A motor shaft in a servo joint is located by one ball bearing, 45 x 58 x 7, in an aluminium housing. Design the piece that keeps the bearing's outer ring in its bore. The shaft can push it out with about 300 N.

Take the housing's wall as zero. The bearing stands 0.2 mm proud of it. The housing has M3 threads round the bore, on a 64 mm circle, four at equal spacing. The bearing's outer ring may be touched only outside 54.5 mm, as the rest is seal and inner ring.

There is little room. A rotor of 71.2 mm diameter turns 6 mm from the wall, and the insulating caps in which the motor's end turns are potted begin outside 73 mm. The place reaches about 90 C and is dry. We need 600 a year.

A flat ring does the job, cut by laser from 2 mm stainless 304 sheet, which needs no coating. There is nothing to turn or mill.

The bore is 54.5, so the ring bears on the bearing's outer ring alone. The outside is 71, which stays 1 mm inside the end turns' caps and leaves 1.8 mm of metal beyond the 3.4 mm screw holes. Because the bearing stands proud, the four screws pull the plate onto the bearing and not onto the wall, and the ring is truly clamped. 300 N is only 75 N a screw.

Thickness is set by the rotor. Plate, 0.2 mm of stand-off and a 3 mm screw head add up to 5.2 mm, which leaves 0.8 mm before the rotor. A 3 mm plate would touch it.

The part in CadQuery (millimetres):

```python
"""Bearing retainer. z = 0 is its face toward the rotor, 2.2 mm off the housing's wall; the face at z = 2 lies on the bearing."""

import cadquery as cq

M3_CLEAR = 3.4
OUTER_SHOULDER = 54.5
RETAINER_D, RETAINER_T = 71, 2
SCREW_CIRCLE_D, SCREW_COUNT = 64, 4

result = (
    cq.Workplane("XY")
    .circle(RETAINER_D / 2)
    .circle(OUTER_SHOULDER / 2)
    .polarArray(SCREW_CIRCLE_D / 2, 45, 360, SCREW_COUNT)
    .circle(M3_CLEAR / 2)
    .extrude(RETAINER_T)
)
```
